- Closes the underside of a robot's base against drink running along the counter.
- Base recess, from the waist axis: a circle of radius 110, plus a box to x ±76 that runs out at the back and, behind y 100, at both sides, as the base is only 148 mm wide there. The base's rear face is at y 199.3. The recess is 5.7 mm deep.
- Ten M4 threads: (±51.5, -89.2), (±101.4, -17.9), (±89.2, 51.5), (±69, 125), (±60, 187).
- A foam gasket lies between, 0.7 mm thick when squeezed.
- A motor ends 0.8 mm above the recess's floor.
- The base stands flat on a steel plate; nothing may touch that plate.
- Removed only for service. 600 a year.

Nothing loads this cover but its own gasket, so a flat sheet will do: mild steel, laser cut and zinc plated, with no bends.

Depth decides the thickness. Of the recess's 5.7 mm, the gasket takes 0.7 and the sheet 2.28. That leaves 2.72 mm for button heads 2.2 mm high, so they stay 0.5 mm off the counter plate. The motor clears the sheet by 1.5 mm.

The outline is a 218 mm disc joined to a 148 mm wide box that ends at y 199. It leaves 1 mm round the disc and 2 mm beside the box as far as y 100. Behind that the recess has no side walls, and the sheet lies flush with the base's sides. So it drops in without fitting. Ten 4.5 mm holes match the threads. The widest gap between screws is 120 mm, along the back edge.

The part in CadQuery (millimetres):

```python
"""Bottom cover."""

import math
import cadquery as cq


def polar(r, angle):
    return r * math.cos(math.radians(angle)), r * math.sin(math.radians(angle))


def both(*points):
    """The points and their mirror images in the first coordinate."""
    return [(side * a, b) for a, b in points for side in (1, -1)]


CLEAR = {4: 4.5}
BOX_HALF = 74
BOX_BACK = 200
FLOOR_R, FLOOR_T = 109, 2.28
FLOOR_SCREWS = both(polar(103, -60), polar(103, -10), polar(103, 30), (69, 125), (60, 187))

back = (
    cq.Workplane("XY")
    .box(2 * BOX_HALF, BOX_BACK - 1, FLOOR_T, centered=(True, False, False))
    .edges("|Z and >Y")
    .fillet(6)
)

screws = cq.Workplane("XY").pushPoints(FLOOR_SCREWS).circle(CLEAR[4] / 2).extrude(FLOOR_T)

result = cq.Workplane("XY").circle(FLOOR_R).extrude(FLOOR_T).union(back).cut(screws)
```
